Holds a touch screen flush in the sheet-steel deck of a robot. The origin is the screen's centre on the deck's upper face; y runs along the screen.

- Screen: 380 g, cover glass 103 × 188 mm, 22 mm deep in all. Its back has M3 threads at x = ±25, y = ±70, and a plug at y = −30.
- The deck is 1.2 mm thick, with an opening of 105 × 190 mm. The glass must be centred in it, for an even bead of sealant.
- No fixings may show on the deck.
- Under the deck lies a frame plate with an opening 208 mm wide, from 63.5 mm behind the screen's centre to the plate's front edge, 11 mm behind it. Its top is 3.8 mm below the deck's underside, and the deck is lifted off it for service.
- Fingers press on the glass.
- Dry inside; the deck is painted.
- 300 a year.

The screen's back is 22 mm below the deck's face, so it needs a shelf at that depth. I hang a top hat under the deck, in the same 1.2 mm DC01, and spot weld its feet to the deck's underside. No fixing shows above, and the weld joins equal sheets. Spot welds do leave shallow marks on the deck's upper face, so a broad, flat electrode bears on that side, and the marks are filled or ground flush before the deck is painted.

It is 198 mm long outside its legs, so the screen drops in from above, and the frame's opening still has 5 mm at each end. The 16 mm feet reach out over the frame plate, with 2.6 mm of air below them. A width of 70 mm covers the screw pattern.

The M3 holes are 4 mm. That lets the glass shift by 0.5 mm any way, to even out the 1 mm gap before sealing. A 30 × 100 mm opening in the middle passes the plug.

CAD program (CadQuery, mm):

```python
"""Screen cradle, feet up. z = 0 is the underside of its crown, 23.2 below the deck's upper face."""

import cadquery as cq

SKIN = 1.2
CLEAR = {3: 3.4, 4: 4.5, 6: 6.6}  # clearance holes
SCREEN = (103, 188)
SCREEN_H, SCREEN_HOLES, CRADLE_W = 22, (50, 140), 70


def hat(width, height, foot, t, r=None):
    """The folded top-hat section that stands on its crown, feet up."""
    r, w = r or t, width / 2
    return (
        cq.Workplane("YZ")
        .moveTo(0, 0)
        .lineTo(w - t - r, 0)
        .tangentArcPoint((w, t + r), relative=False)
        .lineTo(w, height - r)
        .tangentArcPoint((w + r, height), relative=False)
        .lineTo(w + foot, height)
        .lineTo(w + foot, height + t)
        .lineTo(w + r, height + t)
        .tangentArcPoint((w - t, height - r), relative=False)
        .lineTo(w - t, t + r)
        .tangentArcPoint((w - t - r, t), relative=False)
        .lineTo(0, t)
        .mirrorY()
    )


def make_screen_cradle():
    cradle = hat(SCREEN[1] + 10, SCREEN_H - SKIN, 16, SKIN).extrude(CRADLE_W / 2, both=True)
    holes = (
        cq.Workplane("XY")
        .rect(*SCREEN_HOLES, forConstruction=True)
        .vertices()
        .circle(CLEAR[3] / 2 + 0.3)
        .extrude(SKIN)
    )
    window = cq.Workplane("XY").rect(30, 100).extrude(SKIN).edges("|Z").fillet(8)
    return cradle.cut(holes).cut(window)


result = make_screen_cradle()
```
